To lay line evenly, a reel's wire guide rides on a carriage that slides 26.5 mm along a fixed tube between two rings 35 mm apart. Taking the tube's axis as datum, the tube is 7.4 mm across with a 3.6 mm slot underneath; through it a 3.16 mm round pawl, which must swivel freely, reaches from a worm inside the tube down to 13 mm below the axis, where a screwed cap with an M5 x 0.5 thread has to hold it. Behind the tube, the spool's rims turn 5 mm from the axis. On top stand the two legs of the guide, 1.1 mm wire 3.2 mm apart, with their ends 4.8 mm above the axis; the line pushes sideways with up to 10 N, the other end of the guide stops it from tipping, and 40,000 are needed a year for use in spray.

The carriage is turned from free-cutting brass C360, then milled and cross-bored. Brass also takes solder, which holds the guide's legs; the chrome is masked there.

It starts as a ball of 12.4 mm and is trimmed to 7.8 mm along the tube. The rings allow 8.5 mm at most with this stroke, so 0.35 mm stays free at each end. Across the tube it is 9.2 mm, which clears the spool's rims by 0.4 mm and leaves 0.8 mm of wall beside the 7.6 mm bore. The bore has 0.2 mm of play on the tube.

On top a 6 mm neck rises to 7.2 mm above the axis, with two 1.15 mm holes, 2.6 mm deep, that stop 0.8 mm short of the bore. Below, a 5 mm spigot carries the cap's thread, with a 1 mm relief at its root so that the cap screws fully home. A 3.2 mm hole through the spigot guides the pawl right up to the tube.

CAD program (CadQuery, mm):

```python
"""Carriage."""

import math

import cadquery as cq

GUARD_D = 7.4
BALL_R, CARRIAGE_W, CARRIAGE_T, NECK_TOP, TOP_D, SPIGOT_D, SPIGOT_END = 6.2, 7.8, 9.2, 7.2, 6, 5, 11.4
PAWL_D = 3.2
PAWL_CAP_FROM = 5.4
RELIEF = 1
CHAMFER = 0.3
WIRE_D = 1.1
WIRE_SPAN = 3.2
WIRE_FOOT = 4.8


def carriage_blank():
    relief_r = (SPIGOT_D - 0.7) / 2
    return (  # M5 x 0.5 under the ball, for the cap
        cq.Workplane("XZ")
        .moveTo(0, 0)
        .lineTo(PAWL_D / 2, 0)
        .lineTo(PAWL_D / 2, -SPIGOT_END)
        .lineTo(SPIGOT_D / 2 - CHAMFER, -SPIGOT_END)
        .lineTo(SPIGOT_D / 2, -SPIGOT_END + CHAMFER)
        .lineTo(SPIGOT_D / 2, -PAWL_CAP_FROM - RELIEF)
        .lineTo(relief_r, -PAWL_CAP_FROM - RELIEF)
        .lineTo(relief_r, -PAWL_CAP_FROM)
        .lineTo(math.sqrt(BALL_R**2 - PAWL_CAP_FROM**2), -PAWL_CAP_FROM)
        .threePointArc((BALL_R, 0), (TOP_D / 2, math.sqrt(BALL_R**2 - (TOP_D / 2) ** 2)))
        .lineTo(TOP_D / 2, NECK_TOP - CHAMFER)
        .lineTo(TOP_D / 2 - CHAMFER, NECK_TOP)
        .lineTo(0, NECK_TOP)
        .close()
        .revolve(360, (0, 0), (0, 1))
    )


result = (
    carriage_blank()
    .intersect(cq.Workplane("XY").box(CARRIAGE_W, CARRIAGE_T, 30))
    .cut(cq.Workplane("YZ").circle(GUARD_D / 2 + 0.1).extrude(10, both=True))
    .copyWorkplane(cq.Workplane("XY", origin=(0, 0, NECK_TOP)))
    .rarray(WIRE_SPAN, 1, 2, 1)
    .hole(WIRE_D + 0.05, NECK_TOP - WIRE_FOOT + 0.2)
)
```
